A robot's forearm needs a link between the collar that rolls it and the fork that carries the wrist.

- Datum: the collar's front face, on the roll axis; z forward.
- Collar: recess 88 H7, 5.5 mm deep; twelve M5 threads on 107 mm, the first at 15°.
- Fork: bore 90 H7 from z 143.5 to its floor at z 166. The fork's end is round, so at 0° and 180° the bore starts only at z 162. In that floor are a 40 mm passage, eight M6 threads on 62 mm, the first at 22.5°, and a 5 mm dowel, 7 mm proud, 31 mm from the axis at 90°.
- The fork's M6 screws can only be driven from the collar's end, before the link is fitted to it.
- An 11 mm cable bundle runs along the axis and twists ±180°.
- A fixed sleeve, 122 mm across, ends 1 mm behind the datum. A 6 mm gauge blade must line the link up with it, at 90°.
- Bending in normal work: 250 N m at the collar; roll torque: 98 N m.
- Splashes, IP67 joints with sealant; 400 a year.

The two ends call for different joints. At the collar there is room outside, so a flange 122 mm across and 10 mm thick takes the M5 screws. At the fork the tube itself must enter a 90 mm bore, so its screws go through an inner floor, 12 mm thick, and are driven down the 78 mm bore.

In normal work bending hardly loads it: 250 N m on a 90 x 78 mm tube is 250,000 / 31,200 = 8 MPa. The 6 mm wall is there for stiffness and sound casting.

I cast it in A356 round a sand core, as turning the bore and flange from solid would cut most of the metal away. Then it is turned, drilled and painted, with both spigots, the joint faces and the dowel hole masked: a coat of paint is thicker than the spigots' play.

Both spigots are 0.04 mm under their bores, so they centre the link and still slide in. The cable passage is 40 mm, with a 2 mm chamfer on its rear edge. A half-round notch in the flange, 6 mm wide and 3 mm deep, takes the gauge blade. The blade's nose must be rounded to 3 mm radius, as a square one can't enter.

The model, in FreeCAD:

```python
"""Forearm tube."""

from math import cos, radians, sin
import FreeCAD as App
import Part
from FreeCAD import Vector

CLEARANCE = {3: 3.4, 4: 4.5, 5: 5.5, 6: 6.6, 8: 9, 10: 11}
LEAD_IN = 0.5
PILOT_PLAY = 0.04  # off the diameter of a spigot
ZERO_NOTCH = (6, 3)  # width, depth: an axis is at zero when a gauge blade enters the notches of both its links


def polar(radius, angle, centre=(0, 0)):
    return centre[0] + radius * cos(radians(angle)), centre[1] + radius * sin(radians(angle))


def ring(pcd, count, start=0.0, centre=(0, 0)):
    return [polar(pcd / 2, start + 360 * k / count, centre) for k in range(count)]


def passing(taps, d, level, grip):
    """The clearance holes for the screws that go into taps."""
    return [Part.makeCylinder(CLEARANCE[d] / 2, grip, Vector(x, y, level)) for x, y in taps]


TUBE_AT, TUBE_END = 202, 368  # along the robot's forearm, from its elbow joint; the model's z = 0 is at TUBE_AT
COLLAR_RECESS = 88
COLLAR_TAPS = ring(107, 12, 15)
SLEEVE_D = 122
J4_ZERO = 90
TUBE_D, TUBE_BORE, TUBE_FLANGE, TUBE_SPIGOT, TUBE_FLOOR, TUBE_PASSAGE, TUBE_PLAY = 90, 78, 10, 5, 12, 40, PILOT_PLAY
FORK_BOLTS = (62, 8, 22.5)
FORK_TUBE_TAPS = ring(*FORK_BOLTS)
FORK_DOWEL = (0, 31)


def turned(profile):
    """Revolves a closed profile of (radius, height) about the Z axis."""
    points = [Vector(r, 0, z) for r, z in profile]
    face = Part.Face(Part.makePolygon(points + points[:1]))
    return face.revolve(Vector(0, 0, 0), Vector(0, 0, 1), 360)


TUBE_LENGTH = TUBE_END - TUBE_AT
TUBE_SPIGOT_R, TUBE_R = (COLLAR_RECESS - TUBE_PLAY) / 2, (TUBE_D - TUBE_PLAY) / 2
TUBE_REAR = [(TUBE_SPIGOT_R - LEAD_IN, -TUBE_SPIGOT), (TUBE_SPIGOT_R, LEAD_IN - TUBE_SPIGOT), (TUBE_SPIGOT_R, 0), (SLEEVE_D / 2, 0)]
TUBE_FRONT = [(SLEEVE_D / 2, TUBE_FLANGE - 1), (SLEEVE_D / 2 - 1, TUBE_FLANGE), (TUBE_R + 1.5, TUBE_FLANGE), (TUBE_R, TUBE_FLANGE + 1.5),
              (TUBE_R, TUBE_LENGTH - LEAD_IN), (TUBE_R - LEAD_IN, TUBE_LENGTH)]
TUBE_EDGE = 2  # chamfer where the harness passes the floor
TUBE_INSIDE = [(TUBE_PASSAGE / 2, TUBE_LENGTH), (TUBE_PASSAGE / 2, TUBE_LENGTH - TUBE_FLOOR + TUBE_EDGE), (TUBE_PASSAGE / 2 + TUBE_EDGE, TUBE_LENGTH - TUBE_FLOOR),
               (TUBE_BORE / 2, TUBE_LENGTH - TUBE_FLOOR), (TUBE_BORE / 2, -TUBE_SPIGOT)]
TUBE_HOLES = passing(COLLAR_TAPS, 5, 0, TUBE_FLANGE) + passing(FORK_TUBE_TAPS, 6, TUBE_LENGTH - TUBE_FLOOR, TUBE_FLOOR)

tube = turned(TUBE_REAR + TUBE_FRONT + TUBE_INSIDE)
tube = tube.cut(TUBE_HOLES)

# dowel hole: drilled 4.8 x 9 deep, reamed 5 x 8 deep
for d, depth in ((4.8, 9), (5, 8)):
    tube = tube.cut(Part.makeCylinder(d / 2, depth, Vector(*FORK_DOWEL, TUBE_LENGTH - depth)))

# zero notch in the flange's rim, with a round floor
width, notch_depth = ZERO_NOTCH
notch_at = polar(SLEEVE_D / 2 - notch_depth + width / 2, J4_ZERO)
tube = tube.cut(Part.makeCylinder(width / 2, 12, Vector(*notch_at, 0)))

result = tube
Part.show(result)
```
